A robot's elbow is driven by an HTD 5M belt, 9 mm wide and 450 mm long, between two parallel shafts 165 mm apart that turn at equal speed. The same pulley is to fit both. Each shaft is 14 mm with a 5 mm key, and the shorter has 19.5 mm free. The belt carries 1.3 Nm at peak and runs at up to 4,800 rpm. It must not wander off, and it is fitted endless, with both shafts in place. With two in each arm, the yearly need is 240.

Equal speed lets one part serve both ends. Its tooth count follows from belt and centres: (450 − 2 × 165) / 5 = 24 teeth, 37 mm over the tips. The pull is only 1.3 / 0.0191 = 68 N, so 6061 is strong enough and light at speed. It is turned from bar, then the grooves are milled.

The toothed face is 11 mm wide for the 9 mm belt. There is a guide flange on one side only, standing 2.5 mm over the tips. The two pulleys are mounted facing opposite ways, so together they hold the belt on both sides, and it still slips on over an open end.

Behind the flange a 28 mm hub, 6 mm long, takes an M3 set screw that bears on the key. The whole is 18 mm long and fits the shorter shaft.

The model, in CadQuery:

```python
"""Pulley 24."""

import math
import cadquery as cq

LEAD = 0.5  # lead-in chamfer of every seat
BELT_PITCH = 5
PITCH_LINE = 0.57
GROOVE_R, GROOVE_DEEP, GROOVE_FLANK, TIP_R = 1.56, 2.16, 7, 0.48  # the 5M groove: root radius, depth, degrees that each flank opens, radius at the tips
RIM_THICK, RIM_OVER = 1, 2.5  # the flange that guides the belt; the two pulleys of a drive face opposite ways
FACE, TEETH, BORE, KEY, BOSS, HUB = 11, 24, 14, 5, 28, 6


def key_top(shaft, key):
    """A DIN 6885 key stands 0.4 of its width over the shaft; the hub's keyway is 0.3 deeper."""
    return shaft / 2 + 0.4 * key


SET_SCREW_AT = 3
EDGE = 0.3

# The teeth begin at z = 0.
rim = FACE + RIM_THICK
last = rim + HUB
tip_radius = TEETH * BELT_PITCH / (2 * math.pi) - PITCH_LINE
groove_centre = tip_radius - GROOVE_DEEP + GROOVE_R

flank = math.radians(GROOVE_FLANK)
root_x, root_y = -GROOVE_R * math.sin(flank), GROOVE_R * math.cos(flank)
groove = (
    cq.Workplane("XY")
    .moveTo(root_x, root_y)
    .threePointArc((-GROOVE_R, 0), (root_x, -root_y))
    .polarLine(GROOVE_DEEP, -GROOVE_FLANK)
    .vLine(2 * (root_y + GROOVE_DEEP * math.sin(flank)))
    .close()
    .extrude(FACE)
    .val()
)

# The teeth, with a groove on +X
teeth = (
    cq.Workplane("XY")
    .circle(tip_radius)
    .extrude(FACE)
    .polarArray(groove_centre, 0, 360, TEETH)
    .eachpoint(lambda loc: groove.moved(loc), combine="cut")
    .edges("|Z")
    .filter(lambda e: math.hypot(e.Center().x, e.Center().y) > tip_radius - 0.01)
    .fillet(TIP_R)
)

flange = cq.Workplane("XY", origin=(0, 0, FACE)).circle(tip_radius + RIM_OVER).extrude(RIM_THICK)
hub = (
    cq.Workplane("XY", origin=(0, 0, rim))
    .circle(BOSS / 2)
    .extrude(HUB)
    .faces(">Z")
    .edges()
    .chamfer(EDGE)
)

bore = (
    cq.Workplane("XZ")
    .polyline([
        (0, 0),
        (BORE / 2 + LEAD, 0),
        (BORE / 2, LEAD),
        (BORE / 2, last - LEAD),
        (BORE / 2 + LEAD, last),
        (0, last),
    ])
    .close()
    .revolve(360, (0, 0), (0, 1))
)
keyway = cq.Workplane("XY").box(key_top(BORE, KEY) + 0.3, KEY, last, centered=(False, True, False))

# One set screw over the key
set_screw = (
    cq.Workplane("YZ", origin=(BOSS / 2 + 1, 0, last - SET_SCREW_AT))
    .circle(3 / 2)
    .extrude(-((BOSS - BORE) / 2 + 2))
)

result = teeth.union(flange).union(hub).cut(bore).cut(keyway).cut(set_screw)
```
